Design the plate that carries the navigation electronics in a dry hull. Need: 12 a year.

Datum: front end plate and centreline; positions are (across, aft) in mm, starboard positive. The end plates are 338.5 apart; the hull leaves 190 of width. Two rails lie below, with M4 threads at ±84 and 22, 167, 312.

Units have 2.5 mm ears for M3 × 6 screws:

| Unit | Centre | Screws |
|---|---|---|
| Inertial, 1.3 kg, below | 0, 73 | 84 × 109 |
| Computer, below | 0, 259 | 84 × 109 |
| Modem, above | −46, 67 | 44 × 85 |
| Switch, above | 48, 107 | 38 × 59 |
| Radio, above | 46, 276 | 42 × 81 |
| Circuit board, above | −47, 267 | 54 × 90, on 4.2 mm press-in posts |

Sockets 10 × 16 rise through at (36, 45) and (34, 219). An M6 leak probe hangs at (−16, 141). The inertial unit's heading is set by two 3 mm dowels at (0, 18.5) and (0, 127.5).

Everything here is a hole pattern in one plane, so a flat laser-cut plate is enough. I use 5052 aluminium, then tap the threads and finish the dowel holes.

The plate is 182 × 314 mm with 5 mm corners. That leaves 4 mm a side in the 190 mm width, and gaps at both ends for wiring.

The thickness is 4 mm because units hang on both faces. An M3 × 6 screw through a 2.5 mm ear reaches 3.5 mm into the plate, so it never touches a unit on the other side. All twenty unit holes are tapped M3; no nuts are needed under a closed case.

The dowel holes are 2.98 mm, a press fit for 3 mm pins. Their 109 mm spacing fixes the heading more closely than screws in clearance holes would. Two 16 × 22 mm windows leave 3 mm round each socket. Six 4.5 mm holes take the rail screws.

CAD program (CadQuery, mm):

```python
"""Control deck.

Stations are distances aft of the hull's nose tip; the brief's datum, the aft face of the front end plate, is station 1133.
The solid's origin is 11 mm aft of that datum, on the centreline and the underside; x is starboard, y forward, z up.
"""

import cadquery as cq

CLEAR = {3: 3.4, 4: 4.5, 5: 5.5, 8: 9, 16: 16.5}
PRESS = 0.01
MID_RAIL = (84, -6)
DECK_T, DECK_CORNER, SOCKET_WINDOW = 4, 5, (16, 22)
BOARD_INSET = 5
NODE_BOARD = (64, 100)
CONTROL_RACK = {"rail": MID_RAIL, "deck_w": 182, "deck_front": 1144, "deck_aft": 1458, "screws": (1155, 1300, 1445)}
EAR = 9
UNITS = {"Ethernet switch": (50, 50, 14), "Inertial unit": (96, 100, 74), "Computer": (96, 100, 48),
         "Modem board": (56, 76, 18), "Radio set": (54, 72, 20)}
CONTROL_DECK = {
    "above": {"Modem board": (-46, 1200), "Ethernet switch": (48, 1240), "Radio set": (46, 1409)},
    "below": {"Inertial unit": (0, 1206), "Computer": (0, 1392)},
    "node": (-47, 1400),
    "windows": {"Inertial unit": (36, 1178), "Computer": (34, 1352)},
    "probe": (-16, 1274),
}
INERTIAL_PINS = (-54.5, 54.5)
INERTIAL_PIN_D = 3


def unit_holes(unit):
    w, l, h = unit
    return [(i * (w / 2 - 6), j * (l + EAR) / 2) for i in (-1, 1) for j in (-1, 1)]


def board_holes(size):
    x, end = (side / 2 - BOARD_INSET for side in size)
    return [(i * x, y) for i in (-1, 1) for y in (-end, end)]


def spread(points, x, s):
    """A hole pattern laid on a deck at x and station s: each hole's x and station."""
    return [(x + px, s - py) for px, py in points]


STANDOFF_D = 4.2


def rail_screws(rack):
    return [(side * rack["rail"][0], s) for side in (-1, 1) for s in rack["screws"]]


def plate(width, front, aft, holes, windows):
    """A deck, with its origin under the middle of its front edge; holes: (diameter, [x and station, ...]). Holes of 3 and 6 are tapped."""
    deck = (
        cq.Workplane("XY")
        .box(width, aft - front, DECK_T, centered=(True, False, False))
        .translate((0, front - aft, 0))
        .edges("|Z")
        .fillet(DECK_CORNER)
    )
    for d, places in holes:
        deck = deck.pushPoints([(x, front - s) for x, s in places]).circle(d / 2).cutBlind(DECK_T)
    openings = (
        cq.Workplane("XY")
        .pushPoints([(x, front - s) for x, s in windows])
        .rect(*SOCKET_WINDOW)
        .extrude(DECK_T)
        .edges("|Z")
        .fillet(3)
    )
    return deck.cut(openings)


def equipment_deck(rack, deck, *more):
    holes = [(CLEAR[4], rail_screws(rack)), (STANDOFF_D, spread(board_holes(NODE_BOARD), *deck["node"])), (6, [deck["probe"]]), *more]
    holes += [(3, spread(unit_holes(UNITS[name]), *place)) for name, place in {**deck["above"], **deck["below"]}.items()]
    return plate(rack["deck_w"], rack["deck_front"], rack["deck_aft"], holes, deck["windows"].values())


INERTIAL_PIN_PLACES = spread([(0, y) for y in INERTIAL_PINS], *CONTROL_DECK["below"]["Inertial unit"])

result = equipment_deck(CONTROL_RACK, CONTROL_DECK, (INERTIAL_PIN_D - 2 * PRESS, INERTIAL_PIN_PLACES))
```
